This is the lower shell of a drone's slide-in lithium battery. z is from the seam with its lid, y forward from the drone's centre.

- Lid at the seam: 27.6 wide from y −56 to 27.5, narrowing to 19.6 at y 34.3; tail 21.6 wide to y −88.5. Its wall is 0.9, and it leaves 5.0 above the seam. Ribs at its latches come down to the seam as far forward as y −49.
- Two cells, 20 × 55 × 7, stacked flat and centred at y −1.6, with 8 % to swell.
- Charger board 19.4 wide, y −87.5 to −40, underside z −2.4. Below it, at y −65, a slide switch 9 × 3.6 × 3.5.
- Centred on the seam: USB-C socket 8.94 × 3.26 at the tail, power connector nose 8.4 × 3.4 at the front, with a body 11 wide, 5 long and 5.4 high behind it.
- The pack hangs on lips at z −0.9, which leave 24.4 between them.
- Screws, 1.7 mm, from below at x ±8.7, y 32 and x ±7.2, y −76.
- It must not keep burning if a cell fails; 1.5 m falls.
- 30,000 a year.

Fire safety decides the material: flame-retardant nylon, injection moulded with 0.9 mm walls.

The depth follows from the cells. Two make 14 mm, or 15.1 mm with swelling, and the lid gives 5.0 mm of it. The floor therefore lies 10.1 mm below the seam. The tail holds no cells, so its underside rises to 4.7 mm below the seam, over a slope.

The deep part is 23.4 mm wide and passes between the lips with 0.5 mm a side. At the seam the shell widens to the lid's 27.6 mm, and these 0.9 mm ledges are the rails it slides on. Tongues 1 mm high stand on them inside the lid and keep the long sides in line.

Posts round the tail screws and a cross rib carry the board. A collar round the switch stands about 0.3 mm clear of it and ends level with its face, so it guards the body from knocks. The push that slides the lever still goes through the solder joints. The tail screws' heads are sunk 1.4 mm. Half of each port is cut at the seam, so both connectors drop in from above.

The model, in CadQuery:

```python
"""Pack case. Heights are from the drone's centre, which lies 25.5 above the seam."""

import math
import cadquery as cq

DRAFT = 1  # degrees
CLEAR_D = 1.9
RECESS_D = 3.8
PACK_WIDE, PACK_TAIL_WIDE, PACK_WALL, PACK_CORNER = 23.4, 21.6, 0.9, 1.5
PACK_SPLIT = -25.5
PACK_TAIL_LOW = -30.2
PACK_LOW = -36.5
PACK_END, PACK_NECK, PACK_STEP, PACK_SHOULDER, PACK_NOSE, PACK_NOSE_WIDE = -88.5, -56, -33, 27.5, 34.3, 19.6
LID_WIDE = 27.6
RAIL_LOW = -26.4
TONGUE = (0.65, 1)  # thick, high: on the rails, inside the lid
NOSE_SCREW, TAIL_SCREW, PACK_RECESS = (8.7, 32), (7.2, -76), 1.4  # two of each close the pack
USB = (8.94, 3.26, 6.8)
USB_RIM = 1
USB_PROUD = 0.6
CHARGER, CHARGER_END = (19.4, 47.5, 0.8), -87.5
CHARGER_TOP = PACK_SPLIT - USB[1] / 2
CHARGER_UNDER = CHARGER_TOP - CHARGER[2]
SWITCH_BODY = (9, 3.6, 3.5)
SWITCH_Y = -65
SWITCH_FACE = CHARGER_UNDER - SWITCH_BODY[2]
LATCH_ROOT = 7
JACK = (11, 5, 5.4)
JACK_NOSE = (8.4, 3.4)
JACK_PORT = (JACK_NOSE[0] + 0.2, JACK_NOSE[1] + 0.1)  # wide, high: in the pack's nose
SIDES = (1, -1)


def level(z):
    return cq.Workplane("XY", origin=(0, 0, z))


def post(points, d, z0, z1, draft=DRAFT):
    """Round bosses or cored holes at the points: d across at z0, narrowing toward z1."""
    circles = level(z0).pushPoints(points).circle(d / 2)
    return circles.extrude(z1 - z0, taper=draft) if draft else circles.extrude(z1 - z0)


def slab(outline, z0, z1, draft=DRAFT):
    """The outline laid at z0 and drawn out to z1, narrowing by the draft."""
    narrowed = outline.offset2D(-abs(z1 - z0) * math.tan(math.radians(draft)), "intersection")[0]
    sections = [outline.moved(cq.Location((0, 0, z0))), narrowed.moved(cq.Location((0, 0, z1)))]
    return cq.Workplane(obj=cq.Solid.makeLoft(sections, True))


def oblong(x0, x1, y0, y1, corner=0):
    outline = cq.Wire.makePolygon([(x0, y0, 0), (x1, y0, 0), (x1, y1, 0), (x0, y1, 0)], close=True)
    return outline.fillet2D(corner, outline.Vertices()) if corner else outline


def symmetric(*points):
    """A polygon from its corners on the right, rear to front."""
    corners = [*points, *[(-x, y) for x, y in reversed(points)]]
    return cq.Wire.makePolygon([(x, y, 0) for x, y in corners], close=True)


def aside(side, x0, x1, y0, y1):
    """An oblong on the right (1) or the left (-1)."""
    return oblong(*sorted((side * x0, side * x1)), y0, y1)


JACK_FRONT = PACK_NOSE - PACK_WALL - 0.1
JACK_BACK = JACK_FRONT - JACK[1]
JACK_LOW = PACK_SPLIT - JACK[2] / 2


def deck_outline():
    """The wide part of the pack, at its seam."""
    return symmetric((LID_WIDE / 2, PACK_NECK), (LID_WIDE / 2, PACK_SHOULDER), (PACK_NOSE_WIDE / 2, PACK_NOSE))


def pack_lower(inset):
    """The lower shell as a solid: deep under the cells, shallow at the tail and round the jack."""
    tail, half, nose = PACK_TAIL_WIDE / 2, PACK_WIDE / 2, JACK[0] / 2 + 0.15 + PACK_WALL - inset
    outline = symmetric((tail, PACK_END), (tail, PACK_NECK + 3), (half, PACK_STEP - 10), (half, PACK_SHOULDER))
    outline = outline.fillet2D(2, outline.Vertices())
    if inset:
        outline = outline.offset2D(-inset)[0]
    under_tail = (
        cq.Workplane("YZ")
        .polyline([
            (PACK_END - 1, PACK_TAIL_LOW + inset),
            (PACK_END - 1, PACK_LOW - 1),
            (PACK_STEP + 1 + inset * 0.4, PACK_LOW - 1 + inset),
            (PACK_STEP + PACK_LOW - PACK_TAIL_LOW + inset * 0.4, PACK_TAIL_LOW + inset),
        ])
        .close()
        .extrude(PACK_WIDE, both=True)
    )
    return (
        slab(outline, PACK_SPLIT, PACK_LOW + inset)
        .cut(under_tail)
        .edges()
        .filter(lambda e: e.BoundingBox().zmax < PACK_TAIL_LOW + 1)
        .fillet(PACK_CORNER - inset)
        .union(slab(oblong(-nose, nose, PACK_SHOULDER - 3, PACK_NOSE - inset), PACK_SPLIT, JACK_LOW - PACK_WALL + inset))
    )


def pack_ports():
    """The charging port's rim and both ports, for the shell below the seam."""
    above = cq.Workplane("XY", origin=(0, PACK_END, PACK_SPLIT)).box(LID_WIDE, LID_WIDE, USB[2], centered=(True, True, False))
    rim = (
        cq.Workplane("XZ", origin=(0, PACK_END + 0.4, PACK_SPLIT))
        .slot2D(USB[0] + 0.2 + 2 * USB_RIM, USB[1] + 0.2 + 2 * USB_RIM)
        .extrude(USB_PROUD + 0.4)
        .cut(above)
    )
    ports = (
        cq.Workplane("XZ", origin=(0, PACK_END + PACK_WALL + 0.3, PACK_SPLIT))
        .slot2D(USB[0] + 0.2, USB[1] + 0.2)
        .extrude(3)
        .union(cq.Workplane("XY", origin=(0, PACK_NOSE, PACK_SPLIT)).box(JACK_PORT[0], 2 * PACK_WALL + 0.6, JACK_PORT[1]))
    )
    return rim, ports


def pair(x, y):
    return [(side * x, y) for side in SIDES]


def switch_outline(margin):
    return oblong(-SWITCH_BODY[0] / 2 - margin, SWITCH_BODY[0] / 2 + margin, SWITCH_Y - SWITCH_BODY[1] / 2 - margin, SWITCH_Y + SWITCH_BODY[1] / 2 + margin, margin)


def switch_window():
    return slab(switch_outline(0.3), PACK_TAIL_LOW + PACK_WALL + 0.1, SWITCH_FACE)


def case_recesses():
    """Room for the heads of the tail's screws."""
    return post(pair(*TAIL_SCREW), RECESS_D - 0.2, PACK_TAIL_LOW - 0.5, PACK_TAIL_LOW + PACK_RECESS)


def make_pack_case():
    rim, ports = pack_ports()
    tail_floor, tongue = PACK_TAIL_LOW + PACK_WALL - 0.1, LID_WIDE / 2 - PACK_WALL - 0.08
    case = (
        pack_lower(0)
        .union(rim)
        .union(slab(deck_outline(), PACK_SPLIT, RAIL_LOW))
        .union(slab(switch_outline(0.3 + PACK_WALL), tail_floor, SWITCH_FACE, 3))  # a collar guards the switch's body
        .cut(pack_lower(PACK_WALL))
        .cut(ports)
        .cut(switch_window())
    )
    for side in SIDES:
        case = case.union(slab(aside(side, tongue - TONGUE[0], tongue, PACK_NECK + LATCH_ROOT + 0.3, PACK_SHOULDER - 0.5), PACK_SPLIT, PACK_SPLIT + TONGUE[1], 5))
    # seats for the board and the jack, and the screws' holes
    case = case.union(post(pair(*TAIL_SCREW), RECESS_D - 0.2 + 2 * PACK_WALL, tail_floor, CHARGER_UNDER))
    for side in SIDES:
        case = case.union(slab(aside(side, TAIL_SCREW[0], PACK_TAIL_WIDE / 2 - 0.5, TAIL_SCREW[1] - 2, TAIL_SCREW[1] + 2), tail_floor, CHARGER_UNDER))
    rest = CHARGER_END + CHARGER[1] - 12
    case = (
        case
        .union(slab(oblong(-CHARGER[0] / 3, CHARGER[0] / 3, rest, rest + PACK_WALL), tail_floor, CHARGER_UNDER))
        .union(slab(oblong(-JACK[0] / 3, JACK[0] / 3, JACK_BACK - 1, JACK_BACK), JACK_LOW, PACK_SPLIT - 1))
        .cut(case_recesses())
    )
    for screws in (TAIL_SCREW, NOSE_SCREW):
        case = case.cut(post(pair(*screws), CLEAR_D, PACK_SPLIT, PACK_TAIL_LOW, 0))
    return case


result = make_pack_case()
```
